The bezel closes a toy's solar head from above and shuts the panel in. Origin: x = 0 lies 1.0 mm behind the panel's front edge, z = 0 is the head's top face.

The lower shell meets it at z −2.1, with a rounded outline from x −7.5 to 43.4, 36 mm wide. The shell offers three 1.5 mm holes at (−3.8, ±3.5) and (38.5, 0). Two tabs of the shell rise 0.5 mm above the seam, at x 36.9 to 37.95, y ±12.8 to ±14.6, and need notches. Its floor, underside at z −7.1, has openings at x 25.9 to 29.1, from y ±13.4 outward to ±15.2.

The panel's board has its top at z −5.2. The shell holds its rear edge; its front edge is yours, and may be touched at y ±7 to ±9.5. The cells, x 2.0 to 29.3 and y ±11.4, must see the sun.

Two coil contacts, 4.6 mm in diameter, lie along x with their axes at y ±7.2, z −3.5, x 32.3 to 39.3. A child pushes a wire into each from above, plus on the left. It is closed once, at the factory, without screws or glue; 200,000 a year.

Light comes first: the window is 31.5 × 27.4 mm at its lower edge and widens upward by 2° a side, so it clears the cells all round. Its skirt stiffens the thin ABS moulding.

Two lugs reach down to 0.15 mm above the board's front edge, and stops in front of them keep the panel from sliding out of the shell's rear hold. No fastener touches the panel.

Three ribbed pins crush in the shell's holes and take up play. Two catches hang from the window's sides, pass through the floor and hook under it by about 0.5 mm. They are only about 4 mm long, so the strain in snapping needs a test; they are closed just once.

Over each coil a slot 1.7 mm wide lays the turns bare for the wire. Raised plus and minus signs, 0.2 mm high, stand behind the slots. All of this draws straight up or down from the seam.

The model, in CadQuery:

```python
"""Bezel."""

import math
import cadquery as cq

SIDES = (1, -1)
WALL, RIB = 1.1, 1.05
DRAFT, RIB_DRAFT = 1.0, 0.6
SHUT = 3.5  # draft where the mould's halves meet through a window
CRUSH, CREST, RELIEF = 0.1, 0.05, 0.05  # the narrow crest of each rib of a pin is crushed this far in its socket; between the ribs the pin has play
ROOM = 0.15  # each side of what lies in a pocket
PIN = 1.5
PIN_LENGTH = 2.4
SPRING_D = 4.6
HEAD, HEAD_Y = (-7.5, 43.4), 18.0
NOSE_R, NOSE_CORNER, NAPE_R, NAPE_CORNER = 24.5, 13, 60, 11.5
SEAM = -2.1
BEZEL_R = 1.8
BEZEL_DRAFT = 3
TRAY_BOTTOM = -7.1
FLOOR = TRAY_BOTTOM + WALL
WINDOW, WINDOW_Y, WINDOW_R, SKIRT = (0.5, 32.0), 13.7, 1.3, -3.2
EAR_SLOT = (35.2, 36.9)
EAR_SLOT_Y = 4.4
EAR_WALL_Y, EAR_TAB_Y, EAR_TAB = 9.9, (12.8, 14.6), 0.5
SIGN_X, SIGN_Y, SIGN, SIGN_BAR, SIGN_HEIGHT = 39.3, 9.3, 2.6, 0.9, 0.2
HEAD_PINS = [(-3.8, 3.5), (-3.8, -3.5), (38.5, 0)]
PANEL = (-1.0, 31.6)
BOARD = 0.8
PANEL_SPRING_Y = 7.2
PANEL_SPRING_Z = -3.5
LUG_Y = (7.6, 9.4)
CATCH, CATCH_BARB, CATCH_NOSE = (26.2, 28.8), 0.55, 1.0  # barb and nose
CATCH_LEDGE = TRAY_BOTTOM - 0.2
CATCH_Y = WINDOW_Y - (SKIRT - CATCH_LEDGE) * math.tan(math.radians(SHUT))


def slope(angle):
    return math.tan(math.radians(angle))


def across(half):
    return -half, half


def beside(side, y0, y1):
    return side * y0, side * y1


def level(x, y, z0, z1):
    """The sketch plane at z0 that looks toward z1."""
    return cq.Plane((x, y, z0), (1, 0, 0), (0, 0, z1 - z0))


def block(xs, ys, z0, z1, r=0, draft=DRAFT):
    """A block that has its size at z0 and narrows toward z1."""
    outline = cq.Sketch().rect(abs(xs[1] - xs[0]), abs(ys[1] - ys[0]))
    if r:
        outline = outline.vertices().fillet(r).reset()
    return (
        cq.Workplane(level(sum(xs) / 2, sum(ys) / 2, z0, z1))
        .placeSketch(outline)
        .extrude(abs(z1 - z0), taper=draft)
    )


def rib(xs, ys, tip, root, r=0, draft=RIB_DRAFT):
    """A block that has its size at its tip and widens toward its root."""
    more = abs(tip - root) * slope(draft)
    return block((min(xs) - more, max(xs) + more), (min(ys) - more, max(ys) + more), root, tip, r and r + more, draft)


def post(x, y, d, z0, z1, lead):
    """A round pin of diameter d; lead chamfers its end at z1."""
    return (
        cq.Workplane(level(x, y, z0, z1))
        .circle(d / 2)
        .extrude(abs(z1 - z0))
        .edges(">Z" if z1 > z0 else "<Z")
        .chamfer(lead)
    )


def ribbed_pin(x, y, hole, z0, z1, crush=CRUSH):
    """A pin with a lead-in at z1, whose three narrow ribs crush in that hole."""
    section = (
        cq.Sketch()
        .parray(hole / 2 + crush + CREST / 2 / slope(30) - 0.4, 0, 360, 3)
        .regularPolygon(0.4, 3, angle=-90)  # a corner points outward
        .reset()
        .circle(hole / 2 + crush, mode="i")
        .circle(hole / 2 - RELIEF)
        .clean()
    )
    return (
        cq.Workplane(level(x, y, z0, z1))
        .placeSketch(section)
        .extrude(abs(z1 - z0))
        .intersect(post(x, y, hole + 2 * crush + 0.1, z0, z1, lead=0.5))
    )


def trough(d, xs, y, z, toward, end_draft=DRAFT):
    """A round-bottomed slot along x, with its axis at y, z, that is open as far as the level toward."""
    way, flare = math.copysign(1, toward - z), abs(toward - z) * slope(DRAFT)
    return (
        cq.Workplane("YZ", origin=(xs[0] - 2, 0, 0))
        .moveTo(y - d / 2, z)
        .lineTo(y - d / 2 - flare, toward)
        .lineTo(y + d / 2 + flare, toward)
        .lineTo(y + d / 2, z)
        .threePointArc((y, z - way * d / 2), (y - d / 2, z))
        .close()
        .extrude(xs[1] - xs[0] + 4)
        .intersect(rib(xs, (y - d, y + d), z - way * (d / 2 + 0.1), toward + way, draft=end_draft))
    )


def polarity_signs(x, y):
    """Minus on the right, plus on the left."""
    bars = cq.Workplane("XY").pushPoints([(x, y), (x, -y)]).rect(SIGN_BAR, SIGN).extrude(SIGN_HEIGHT)
    return bars.union(cq.Workplane("XY").center(x, -y).rect(SIGN, SIGN_BAR).extrude(SIGN_HEIGHT))


def head_outline(inset=0.0):
    """Round nose, straight sides and a flatter nape."""
    y = HEAD_Y - inset
    nose_x = HEAD[0] + NOSE_R - math.sqrt((NOSE_R - inset) ** 2 - y**2)
    nape_x = HEAD[1] - NAPE_R + math.sqrt((NAPE_R - inset) ** 2 - y**2)
    return (
        cq.Sketch()
        .arc((nose_x, y), (HEAD[0] + inset, 0), (nose_x, -y))
        .segment((nape_x, -y))
        .arc((HEAD[1] - inset, 0), (nape_x, y))
        .close()
        .assemble()
        .vertices("<X")
        .fillet(NOSE_CORNER - inset)
        .reset()
        .vertices(">X")
        .fillet(NAPE_CORNER - inset)
        .reset()
    )


def head_dish(inset, top, r, draft):
    """The head's outline from the seam up to a face with a rounded edge."""
    return (
        cq.Workplane("XY", origin=(0, 0, SEAM))
        .placeSketch(head_outline(inset))
        .extrude(top - SEAM, taper=draft)
        .faces(">Z")
        .edges()
        .fillet(r)
    )


def bezel_ribs():
    """The window's skirt, the lugs that hold the panel's front edge, and the pins."""
    skirt = rib((WINDOW[0] - RIB, WINDOW[1] + RIB), across(WINDOW_Y + RIB), SKIRT, -0.5, r=WINDOW_R + RIB)
    lugs = [rib((PANEL[0] - 0.5, WINDOW[0] - 0.2), beside(s, *LUG_Y), FLOOR + BOARD + ROOM, -0.5) for s in SIDES]
    stops = [rib((PANEL[0] - ROOM - RIB, PANEL[0] - ROOM), beside(s, *LUG_Y), FLOOR + 0.2, -0.5) for s in SIDES]
    pins = [ribbed_pin(x, y, PIN, -0.5, SEAM - PIN_LENGTH) for x, y in HEAD_PINS]
    return [skirt, *lugs, *stops, *pins]


def bezel_catches():
    """Two arms hang from the window's sides and snap under the tray's floor."""
    top, low, nose = WINDOW_Y, CATCH_Y, CATCH_LEDGE - CATCH_NOSE
    corners = [
        (top + 0.2, SKIRT + 0.5),
        (top, SKIRT),
        (low, CATCH_LEDGE),
        (low - CATCH_BARB, CATCH_LEDGE),
        (low - CATCH_BARB, CATCH_LEDGE - 0.2),
        (low + 0.1, nose),
        (low + 0.6, nose),
        (low + RIB - 0.15, CATCH_LEDGE),
        (top + RIB, SKIRT + 0.5),
    ]
    return [
        cq.Workplane("YZ", origin=(CATCH[0] - 1, 0, 0))
        .polyline([(s * y, z) for y, z in corners])
        .close()
        .extrude(CATCH[1] - CATCH[0] + 2)
        .intersect(rib(CATCH, across(HEAD_Y), nose, 0))
        for s in SIDES
    ]


def spring_arches():
    return [trough(SPRING_D + 2 * ROOM, (WINDOW[1] - 0.3, WINDOW[1] + 2), s * PANEL_SPRING_Y, PANEL_SPRING_Z, SKIRT - 1, SHUT) for s in SIDES]


def bezel_window():
    return rib(WINDOW, across(WINDOW_Y), SKIRT, 1, r=WINDOW_R, draft=2)


def ear_notches(play):
    """Two tabs of the tray stand, with play, in these notches of the bezel's ears."""
    xs = (EAR_SLOT[1] - 4 * play, EAR_SLOT[1] + RIB + 4 * play)
    return [block(xs, beside(s, EAR_TAB_Y[0] - play, EAR_TAB_Y[1] + play), SEAM - 0.1, SEAM + EAR_TAB + play, draft=SHUT) for s in SIDES]


def bezel_room():
    room = head_dish(WALL, -WALL, BEZEL_R - WALL, BEZEL_DRAFT)
    for s in SIDES:  # walls of the slots
        room = room.cut(rib((EAR_SLOT[0] - RIB, EAR_SLOT[1] + RIB), beside(s, EAR_WALL_Y, HEAD_Y), SEAM, 0))
    for notch in ear_notches(ROOM):
        room = room.union(notch)
    return room


def bezel_slots():
    """They lay the springs' coils bare for the wires."""
    return [rib(EAR_SLOT, beside(s, EAR_SLOT_Y, HEAD_Y + 1), SEAM, 1, draft=2) for s in SIDES]


bezel = head_dish(0, 0, BEZEL_R, BEZEL_DRAFT).cut(bezel_room())
for part in bezel_ribs():
    bezel = bezel.union(part)
bezel = bezel.cut(bezel_window())
window_rim = bezel.faces(">Z").val().innerWires()[0].Edges()
bezel = bezel.newObject(window_rim).fillet(0.6)
for arm in bezel_catches():
    bezel = bezel.union(arm)
for opening in spring_arches() + bezel_slots():
    bezel = bezel.cut(opening)
bezel = bezel.union(polarity_signs(SIGN_X, SIGN_Y))

result = bezel
```
